A towable generator carries its diesel in a flat tank, made from a steel trough with a lid. We need the piece that closes the trough at each open end.

The trough is folded from 2.66 mm mild steel to a U. It is 654.7 mm wide inside, with 3 mm inside radii at the bottom, and 800 mm long. The flat lid lies 200 mm above the trough's underside. The closure's outer face comes flush with the trough's edge.

Measure from the underside and from the middle of the width. A drain boss sits on the outside of each closure, 250 mm toward the trailer's rear and 22 mm up. It is 28 mm across and threaded M16 x 1.5 right through.

Every tank is leak-tested at 0.3 bar, which puts 0.03 N/mm² on the closure. Diesel stands inside; oil and rainwater may collect outside. No seam may weep. We build 300 tanks a year, so 600 closures.

The piece has to close a U-shaped trough tightly, carry a drain and withstand 0.3 bar. A flat plate does this. It is laser-cut from S235, which welds readily to the trough, and needs no folds.

The plate is 654.7 mm wide and 197.3 mm high, so it fills the trough from floor to lid and the welds have no gap to bridge. Its lower corners have the trough's 3 mm radius; square ones would foul the bends.

The test pressure sets the thickness. With the edges counted as hinged, 2.66 mm sees 0.75 x 0.03 x 197² / 2.66² = 123 MPa, against 235 MPa yield. At 1.9 mm it would be 242 MPa, which leaves nothing in hand.

The drain hole is 13 mm. That is smaller than the boss's thread, about 14.4 mm at its crests, so a boss welded 0.5 mm off centre still leaves the whole hole open. Being flat, the same plate serves both ends: the hole can face the rear at either.

The part in CadQuery (millimetres):

```python
"""Tank end."""

import cadquery as cq

BASE_T = 2.66
BEND_R = 3
TANK_L = 660
TANK_H = 200
TANK_T = BASE_T
TANK_DRAIN = (-250, 22)

half = TANK_L / 2 - TANK_T

result = (
    cq.Workplane("XY", origin=(0, TANK_T, 0))
    .box(2 * half, TANK_H - TANK_T, TANK_T, centered=(True, False, False))
    .edges("|Z and <Y")
    .fillet(BEND_R)
    .faces(">Z")
    .workplane(origin=(0, 0, 0))
    .pushPoints([TANK_DRAIN])
    .hole(13)
)
```
